Two of these carry a small instrument door that swings up through 163° and must stay there: 3,000 a year. Datum: the pin's axis at mid-width; y back, z up, in mm.
- Steel mounting sheet, 1.2 thick, its front face at y = 13.5. Two 2.9 × 9.5 tapping screws come through it from behind, 27 apart, at z = −7.5.
- A steel pin of 3 × 45 must be fixed in the hinge; the door turns on its ends.
- The door's pocket is 34.8 wide.
- A flat sprung nose in the door presses towards the pin: 44 N at 5 from the axis, falling by 10 N per mm as it moves in.
- Fully open, the door's weight turns it shut with 0.06 N m, shared by both hinges. The hinge must hold it and stop it going further.

The sprung nose can hold the door if the barrel gives it a place to settle. The barrel is 10 in diameter, with a flat 3.6 from the axis that faces the nose when the door is open. There the spring still gives 30 N. To leave the flat, the nose must ride over its edge, 3.5 off centre: 30 × 3.5 = 0.10 N m per hinge, against 0.03 of weight.

The nose rubs and presses all its life, so the material is glass-filled nylon, moulded. Width is 34, which leaves 0.4 a side in the pocket.

Two legs run back to the sheet with screw holes along their length. Webs on them end in faces that stop the open door, so the stop doesn't load the nose. The pin's bore is moulded undersize at both ends, then reamed to 2.97 for a press fit.

The model, in build123d:

```python
"""Hinge. About its pin. The webs on the legs are the open door's stop; the barrel has the detent's flat."""

import math
from build123d import *

DRAFT = 1
RIB_DRAFT = 0.6
FRONT_Y = 3.5
PILOT_29 = 2.4
HINGE_Y = -10
DOOR_OPEN = 163
HINGE_W = 34
BARREL_D = 10
CAM_FLAT = 3.6
HINGE_LEG = 7
HINGE_DROP = 7.5
DOOR_STOP = 3
WEB_W, WEB_TOP, STOP_FROM, STOP_RELIEF = 4.5, 5.3, 4.3, 0.3  # the webs that stop the open door, and the barrel's relief beside them
PIN_D = 3
PIN_SEAT = 2.97
CUT = Mode.SUBTRACT
PLANES = {"x": (Plane.YZ, Vector(1, 0, 0)), "y": (Plane.XZ, Vector(0, 1, 0)), "z": (Plane.XY, Vector(0, 0, 1))}


def outline(points, inset=0):
    """A polygon sketch; a third number rounds that corner."""
    clockwise = sum(p[0] * q[1] - q[0] * p[1] for p, q in zip(points, [*points[1:], points[0]])) < 0
    with BuildSketch() as shape:
        Polygon(*[p[:2] for p in (points[::-1] if clockwise else points)], align=None)
        if inset:
            offset(amount=-inset, kind=Kind.INTERSECTION)
        for u, v, r in (p for p in points if len(p) == 3 and p[2] > inset):
            fillet(shape.vertices().sort_by_distance((u, v, 0))[0], r - inset)
    return shape.sketch


def raise_sketch(along, sketch, span, draft=0, mode=Mode.ADD, cove=0):
    """Extrudes a sketch from span[0] to span[1]; with draft it narrows on the way. cove rounds a pocket's corners and the edges of its floor."""
    plane, axis = PLANES[along]
    way = axis * math.copysign(1, span[1] - span[0])
    if cove:
        with BuildPart() as pocket:
            raise_sketch(along, sketch, span, draft)
            mouth = pocket.faces().sort_by(Axis((0, 0, 0), way))[0]
            fillet(pocket.edges() - mouth.edges(), cove)
        add(pocket.part, mode=mode)
        return
    faces = [Location(axis * span[0]) * (plane * face) for face in sketch.faces()]
    extrude([f if f.normal_at().dot(way) > 0 else -f for f in faces], amount=abs(span[1] - span[0]), taper=draft, mode=mode)


def prism(along, points, span, draft=0, mode=Mode.ADD, inset=0, cove=0):
    raise_sketch(along, outline(points, inset), span, draft, mode, cove)


def block(x, y, z, along="z", draft=0, mode=Mode.ADD, r=0, cove=0):
    spans = {"x": x, "y": y, "z": z}
    span = spans.pop(along)
    (u0, u1), (v0, v1) = (sorted(s) for s in spans.values())
    prism(along, [(u0, v0, r), (u1, v0, r), (u1, v1, r), (u0, v1, r)], span, draft, mode, cove=cove)


def rounds(along, centres, d, span, draft=0, mode=Mode.ADD):
    with BuildSketch() as circles:
        with Locations(*centres):
            Circle(d / 2)
    raise_sketch(along, circles.sketch, span, draft, mode)


def holes(along, centres, d, span, draft=0):
    rounds(along, centres, d, span, draft, CUT)


def about(middle, size):
    return middle - size / 2, middle + size / 2


def polar(r, degrees):
    return r * math.cos(math.radians(degrees)), r * math.sin(math.radians(degrees))


def on_door(along, across):
    """y and z from the hinge's pin, of a point on the open door."""
    lean = 180 - DOOR_OPEN
    return tuple(a + b for a, b in zip(polar(along, 90 + lean), polar(across, lean)))


reamed = True

back = FRONT_Y - HINGE_Y
above = lambda along, across=12: [on_door(along, -6), on_door(along, across), on_door(9, across), on_door(9, -6)]
legs = [(x, -HINGE_DROP) for x in about(0, HINGE_W - HINGE_LEG)]
with BuildPart() as hinge:
    rounds("x", [(0, 0)], BARREL_D, about(0, HINGE_W))
    prism("x", above(CAM_FLAT), about(0, HINGE_W), mode=CUT)
    for x, z in legs:
        block(about(x, WEB_W), (0, back), (z, WEB_TOP), "y", RIB_DRAFT)
        prism("x", above(DOOR_STOP), about(x, HINGE_LEG), mode=CUT)
        prism("x", above(DOOR_STOP - STOP_RELIEF, STOP_FROM), about(x, HINGE_LEG + 0.2), mode=CUT)
        block(about(x, HINGE_LEG - 0.2), (0, back), about(z, 6.6), "y", DRAFT, r=1.5)
        prism("x", [(0, z + 3.3), (-3, z + 3.2), (-3, z - 3.2, 2.8), (0, z - 3.3)], about(x, HINGE_LEG - 0.2))
    holes("y", legs, PILOT_29, (back, 0.2), RIB_DRAFT)
    for end in about(0, HINGE_W):
        holes("x", [(0, 0)], PIN_SEAT if reamed else PIN_D - 0.25, (end, 0), 0 if reamed else RIB_DRAFT)

result = hinge.part
```
